- Drives the small wiper on a thermal camera's window from a gear motor's shaft.
- Datum: outer surface of the plate the motor is mounted behind, on the shaft's axis.
- Shaft: 4 mm with a flat, 3.5 mm over the flat, ending 6.5 mm above the plate.
- Wiper arm: a spring strip 6 mm wide and 0.4 thick, with a 3.2 mm hole. Its underside must lie 11 mm above the plate, or the blade's pressure changes.
- The blade presses with 1 N, 44 mm from the axis.
- Sweep 103°, back and forth; up to 0.4 N m when it jams.
- Dusty air; the arm has to be replaceable.
- 100 a year.

The height of the arm decides the blade's pressure, so I don't leave it to the fitter. The bore is 5.5 mm deep, and its shoulder stops on the shaft's end. That puts the hub's foot 1 mm above the plate, clear of rubbing, and its arm seat, 10 mm up, at exactly 11.

The hub is 10 mm across and 11 long, turned from 303 stainless, which needs no coat and cuts clean small threads. An M3 set screw, 2.8 mm up, bears on the shaft's flat.

One screw in the middle would let the arm twist under load. So the top has a slot 6.2 mm wide and 1 mm deep, and its walls turn the strip. At 0.4 N m they push with about 50 N. The M3 screw in the axis then only holds the strip down. It has 4.5 mm of thread above the bore, and a new arm with its blade needs just that screw.

CAD program (CadQuery, mm):

```python
"""Wiper hub. z = 0 is its foot, 1 mm above the plate's outer surface; z runs along the shaft, away from the plate."""

import cadquery as cq

WIPER_HUB = (10, 11)
WIPER_BORE = (4.1, 5.5)
WIPER_SET_Z = 2.8
ARM_SEAT = 10
ARM_W = 6
ARM_SLOT = ARM_W + 0.2
EDGE = 0.3

d, top = WIPER_HUB
bore, bore_depth = WIPER_BORE

WIPER_HUB_PROFILE = [
    (bore / 2 + EDGE, 0),
    (d / 2 - EDGE, 0),
    (d / 2, EDGE),
    (d / 2, top - EDGE),
    (d / 2 - EDGE, top),
    (0, top),
    (0, bore_depth),
    (bore / 2, bore_depth),
    (bore / 2, EDGE),
]

hub = cq.Workplane("XZ").polyline(WIPER_HUB_PROFILE).close().revolve(360, (0, 0, 0), (0, 1, 0))

arm_slot = (
    cq.Workplane("XY", origin=(0, 0, ARM_SEAT))
    .box(2 * d, ARM_SLOT, top - ARM_SEAT, centered=(True, True, False))
)
arm_screw = cq.Workplane("XY").circle(3 / 2).extrude(ARM_SEAT)
set_screw = cq.Workplane("YZ", origin=(-d / 2, 0, WIPER_SET_Z)).circle(3 / 2).extrude(d / 2)

result = hub.cut(arm_slot).cut(arm_screw).cut(set_screw)
```
